A gripper's pad sits on a holder that passes through a tubular steel arm and is tightened by an M12 lock nut on the outside. This piece goes between nut and arm.

The arm's outer face is 50 mm wide with 8 mm corner radii, and ends 26 mm below the hole's centre. The hole is 16.25 mm, and the nut measures 18 mm across flats. The holder's 15.9 mm shank stops 0.3 mm short of the outer face; its thread starts 4 mm outside that face. The nut must clamp firmly without denting the 6 mm tube wall. Workshop use, 400 a year.

Straight on the arm, the nut would rest on a ring less than 1 mm wide around the 16.25 mm hole. A plate with a 13.5 mm hole gives the nut a proper seat and passes its force to the flat of the tube.

The thickness follows from the thread, which starts 4 mm outside the arm. At 5 mm, the nut sits on full thread and can clamp. As the plate bridges the hole, the wall gives by 0.3 mm at most before the plate meets the shank, which then takes the rest.

The plate is 40 mm wide, so it covers the tube's 34 mm flat. It is 50 mm long, which ends 1 mm short of the arm's end. Corners are rounded to 4 mm for hands nearby. It is laser-cut from S235 and blackened.

The model, in build123d:

```python
"""Pad back plate."""

from build123d import *

CLEAR = {3: 3.4, 4: 4.5, 5: 5.5, 6: 6.6, 8: 9, 10: 11, 12: 13.5, 16: 17.5}  # ISO 273 medium
BACK_PLATE, BACK_PLATE_T = (40, 50), 5


def cut_outs(d, places):
    with Locations(*[(Vector(p).X, Vector(p).Y) for p in places]):
        Circle(d / 2, mode=Mode.SUBTRACT)


with BuildPart() as plate:
    with BuildSketch():
        RectangleRounded(*BACK_PLATE, 4)
        cut_outs(CLEAR[12], [(0, 0)])
    extrude(amount=BACK_PLATE_T)

result = plate.part
```
